Two movable surfaces control the roll of an observation aircraft; 120 a year. Datum: hinge line, at the middle of the span.

The cut-out in the wing is 683 mm long. Its front wall is 7.5 mm ahead of the hinge line. The wing's profile is 12.6 mm thick at the hinge line, and its trailing edge is 45 mm behind that line and 2.3 mm below it. The surface must continue that shape and swing 20° each way.

It turns on a 2 mm steel wire through four fixed lugs, 3 mm thick with a 3.2 mm radius, at ±100 and ±305 mm. Two 3 mm metal levers, reaching 24 mm above the hinge line at ±249 mm, are bonded right through the surface from 9 to 25 mm behind the hinge. A servo drives each.

Air load at 130 km/h makes 0.7 N m about the hinge. The wing's structure hardly grows with heat, and temperatures run from -20 to 50 °C, with assembly at 20.

The section is the same along the whole span, so it is an extruded polycarbonate profile, sawn to 679 mm and slotted on a router.

**Section:** a round nose of 6.3 mm radius about the hinge line keeps the gap constant as it turns and clears the wall by 1.2 mm. From there it tapers to a trailing edge 1 mm thick. The taper is symmetrical and drawn level, so it continues the wing's shape when the surface is set atan(2.3 / 45) = 2.9° down; the servos' rods are adjusted to that, and the 20° each way count from there. A 2.2 mm bore takes the wire. The void behind it leaves 1.2 mm walls; the nose and the last 15 mm stay solid.

**Lug slots:** only the lug at -100 locates the surface, in a slot 3.6 mm wide. The other three slots are 5.4 mm, with 1.2 mm of play each side. The farthest lug is 405 mm away, and over 40 K polycarbonate moves there by about 405 × 65e-6 × 40 = 1.1 mm.

**Lever slots:** 3.2 mm wide and right through, so that the tangs are glued to both walls. Two levers share the load at about 15 N each.

CAD program (CadQuery, mm):

```python
"""Aileron."""

import math
import cadquery as cq

EDGE = 0.5                          # half the trailing edge's thickness
LENGTH = 679
HORNS = (-249, 249)
LUGS = (-305, -100, 100, 305)
FLAP_CHORD = 45
FLAP_R = 6.3
FLAP_WALL = 1.2
WIRE_D = 2
LUG_PLAY, LUG_FLOAT = 0.3, 1.2      # each side: the lug nearest the middle locates the surface; the others leave room for 70 K
HORN_T = 3
TANG = (-25, -9)


def sin(degrees):
    return math.sin(math.radians(degrees))


def cos(degrees):
    return math.cos(math.radians(degrees))


def steps(start, end, count):
    return [start + (end - start) * k / count for k in range(count + 1)]


def oblong(x0, x1, half, radius):
    return cq.Workplane("XY").box(x1 - x0, 2 * half, 20).edges("|Z").fillet(radius).translate(((x0 + x1) / 2, 0, 0))


def flap_section():
    """The profile's outline, its bore for the hinge wire and its void; x is the chord from the hinge line."""
    outline = [*((FLAP_R * cos(a), FLAP_R * sin(a)) for a in steps(-97.5, 97.5, 26)), (-FLAP_CHORD, EDGE), (-FLAP_CHORD, -EDGE)]
    inner = lambda x: FLAP_R + x * (FLAP_R - EDGE) / FLAP_CHORD - FLAP_WALL
    void = [(-6, inner(-6)), (-30, inner(-30)), (-30, -inner(-30)), (-6, -inner(-6))]
    return (
        cq.Workplane("XZ")
        .polyline(outline).close()
        .polyline(void).close()
        .moveTo(0, 0).polygon(24, WIRE_D + 0.2)
    )


def flap_slots():
    """Slots for the lugs and for the horns' tangs."""
    locating = min(LUGS, key=abs)
    lugs = [
        oblong(-4.8, 12, HORN_T / 2 + (LUG_PLAY if y == locating else LUG_FLOAT), 1.6).translate((0, y, 0))
        for y in LUGS
    ]
    horns = (
        cq.Workplane("XY")
        .pushPoints([(sum(TANG) / 2, y) for y in HORNS])
        .slot2D(TANG[1] - TANG[0] + 3.4, HORN_T + 0.2)
        .extrude(10, both=True)
    )
    return lugs + [horns]


piece = flap_section().extrude(LENGTH / 2, both=True)
for slot in flap_slots():
    piece = piece.cut(slot)

result = piece
```
